- Joins the left end of a shear's blade beam to its connecting rod, and guides it in the column.
- Zero: wrist pin's axis on the slider's inner face, beam raised; x outward, y rearward, z up. Stroke 88 mm down.
- Wrist pin: 50 mm, pressed in through a 100 mm boss. The rod pulls at x 52; its bush starts at x 41.
- Bronze guides: front faces at y -60, z -184 to -44 and 141 to 301; rear faces at y 70, z -154 to 6 and 16 to 236. They need grease, fed from the inner side.
- Side pad: 34 mm face at x 38.2, y 5, z 171.
- The beam's welded steel box meets the inner face between z 126 and 261.
- Pull: 39 kN in a cut, about 125 kN in a jam (estimate).
- The beam, about 250 kg, is lowered in by its ends.
- Grinding dust; 60 a year.

A solid bar, 38 x 129.9 x 460 mm, is sawn, faced and drilled, then welded to the beam. Sliding faces and pin seat are milled and bored afterwards, true to the blade's seat.

The rod pulls 33 mm outside the bar's middle. Beside the bore, the bar alone sees 39,000 / (80 x 38) = 13 N/mm² in tension and 39,000 x 33 / (80 x 38² / 6) = 67 in bending. A jam raises these 80 to about 256 N/mm². S235 would yield, so I take S355.

The 38 mm thickness leaves 0.2 mm to the side pad and 3 mm to the rod's bush. At the bottom of the stroke, the length still leaves 60 mm in the upper front guide.

Two nipples on the inner face feed 9 mm cross holes that open onto front and rear guides. An M12 thread on top takes an eye bolt; 2 mm chamfers lead the ends in.

CAD program (CadQuery, mm):

```python
"""Left slider. Its zero is the brief's, but x points inward here: the bar lies between x -38 and 0."""

from math import ceil, sqrt
import cadquery as cq

PITCH = {4: 0.7, 6: 1, 8: 1.25, 10: 1.5, 12: 1.75, 16: 2, 20: 2.5}  # ISO 261 coarse threads
CORE = {4: 3.3, 6: 5, 8: 6.8, 10: 8.5, 12: 10.2, 16: 14}  # ISO 2306 tap drills
RUN_FIT = 0.1
SLIDER_X, SLIDER_W, SLIDER_Z, SLIDER_EDGE = (2, 40), 130, (620, 1080), 2
FRONT_GIB_Z = 1010
GREASE_Z, GREASE_CROSS_D, UPPER_NIPPLE_Z, GREASE_Y, EYE_BOLT_Y = (710, FRONT_GIB_Z), 9, 1064, SLIDER_W / 2, 35
SHAFT_Y = -45
SHAFT_Z = 292
THROW = 43
ROD_L = 465
WRIST_Y = 60
WRIST_D = 50
OFFSET = WRIST_Y - SHAFT_Y
WRIST_Z = SHAFT_Z + sqrt((ROD_L + THROW) ** 2 - OFFSET**2)
NIPPLE_D = 6
NIPPLE_SEAT = 8

thick = SLIDER_X[1] - SLIDER_X[0]
middle, top = -thick / 2, SLIDER_Z[1]

inner_face = cq.Workplane("YZ", origin=(0, -WRIST_Y, -WRIST_Z))
edge_face = cq.Workplane("XZ", origin=(0, -WRIST_Y, -WRIST_Z))
top_face = cq.Workplane("XY", origin=(0, -WRIST_Y, top - WRIST_Z))

bar = (
    cq.Workplane("XY")
    .box(thick, SLIDER_W - RUN_FIT, SLIDER_Z[1] - SLIDER_Z[0], centered=(True, True, False))
    .translate((middle, SLIDER_W / 2 - WRIST_Y, SLIDER_Z[0] - WRIST_Z))
    .edges("|X")
    .chamfer(SLIDER_EDGE)
)
bar = bar.copyWorkplane(cq.Workplane("YZ")).hole(WRIST_D, thick)

# Blind threads; their core holes are three pitches deeper.
bar = (
    bar.copyWorkplane(top_face)
    .pushPoints([(middle, EYE_BOLT_Y)])
    .cboreHole(CORE[12], 12, 24, 24 + ceil(3 * PITCH[12]))
)

bar = (
    bar.copyWorkplane(edge_face)
    .pushPoints([(middle, z) for z in GREASE_Z])
    .hole(GREASE_CROSS_D, SLIDER_W)
)
bar = (
    bar.copyWorkplane(top_face)
    .pushPoints([(middle, GREASE_Y)])
    .cboreHole(CORE[8], 8, 10, top - GREASE_Z[1])
)

# The thread of a nipple, whose core hole leads on.
bar = (
    bar.copyWorkplane(inner_face)
    .pushPoints([(GREASE_Y, z) for z in (GREASE_Z[0], UPPER_NIPPLE_Z)])
    .cboreHole(CORE[NIPPLE_D], NIPPLE_D, NIPPLE_SEAT, thick / 2)
)

result = bar
```
